Lid over the wedge chamber of a sealed gripper, facing the workpiece and the coolant. Positions are from the central axis.
- Seat: the housing's flat top, with arms 47 mm wide that end 65 mm out.
- Opening to close: three slots at 120°, 20 mm wide, reaching 57 mm.
- Seal: a soft gasket whose outer edge runs 3.25 mm outside the opening.
- Threads: nine M4. Six lie 37 mm out along the slots and 16.5 mm to either side; three lie 20.5 mm out between the slots.
- Three 10 mm sockets on a 60 mm circle, between the slots, must stay open for an accessory.
- Moving parts come within 0.5 mm of its underside.
- It adds to the gripper's height, so keep it low.
- Taken off for each regreasing. 300 a year.

Little but the gasket presses on this lid, so a flat sheet will do: 304 stainless, 1 mm thick, laser-cut, deburred and passivated. It has no form on its underside, where only 0.5 mm is free.

Its three arms are 30 mm wide and reach 61 mm. The gasket's outer edge runs 13.25 mm beside each slot's middle and 60.25 mm out, so the sheet covers it all round.

The tips extend 24 mm past the nearest screws and are free to bend. I accept that because the gasket is soft, and it saves screws over the narrow arm ends.

Nine 4.3 mm holes take the screws. Three 10.5 mm holes leave the sockets open with 0.25 mm to spare all round.

CAD program (CadQuery, mm):

```python
"""Top cover."""

import math
import cadquery as cq

ARMS = (0, 120, 240)
FLATS = (60, 180, 300)
CLEARANCE = {4: 4.3, 5: 5.5, 6: 6.6, 8: 8.4}
VALLEY_FILLET = 10
EJECTOR_R = 30
COVER_T, COVER_TIP, COVER_W, COVER_CREASE, COVER_VALLEY, COVER_CORNER, COVER_HOLE_D = 1, 61, 30, 52, 37, 3, 10.5
COVER_SCREW_AT = (37, 16.5)
COVER_INNER_R = 20.5


def turned(angle, x, y):
    c, s = math.cos(math.radians(angle)), math.sin(math.radians(angle))
    return (x * c - y * s, x * s + y * c)


def around(angles, x, y=0, mirrored=False):
    return [turned(a, x, side * y) for a in angles for side in ((-1, 1) if mirrored else (1,))]


COVER_SCREWS = around(ARMS, *COVER_SCREW_AT, mirrored=True) + around(FLATS, COVER_INNER_R)
EJECTOR_SEATS = around(FLATS, EJECTOR_R)


def three_armed(points):
    """All corners of an outline from the half of one arm: (outward, across), from the valley to the tip."""
    arm = [(x, -y) for x, y in points] + list(reversed(points[1:]))
    return [turned(a, x, y) for a in ARMS for x, y in arm]


def from_axis(edge):
    return math.hypot(edge.Center().x, edge.Center().y)


cover_outline = three_armed([turned(FLATS[0], COVER_VALLEY, 0), (COVER_CREASE, COVER_W / 2), (COVER_TIP, COVER_W / 2)])

cover = (
    cq.Workplane("XY")
    .polyline(cover_outline)
    .close()
    .extrude(COVER_T)
    # valleys and creases
    .edges("|Z")
    .filter(lambda e: from_axis(e) < COVER_TIP)
    .fillet(VALLEY_FILLET)
    # corners of the tips
    .edges("|Z")
    .filter(lambda e: from_axis(e) > COVER_TIP)
    .fillet(COVER_CORNER)
)

cover = (
    cover.faces(">Z")
    .workplane(origin=(0, 0, COVER_T))
    .pushPoints(COVER_SCREWS)
    .hole(CLEARANCE[4])
    .faces(">Z")
    .workplane(origin=(0, 0, COVER_T))
    .pushPoints(EJECTOR_SEATS)
    .hole(COVER_HOLE_D)
)

result = cover
```
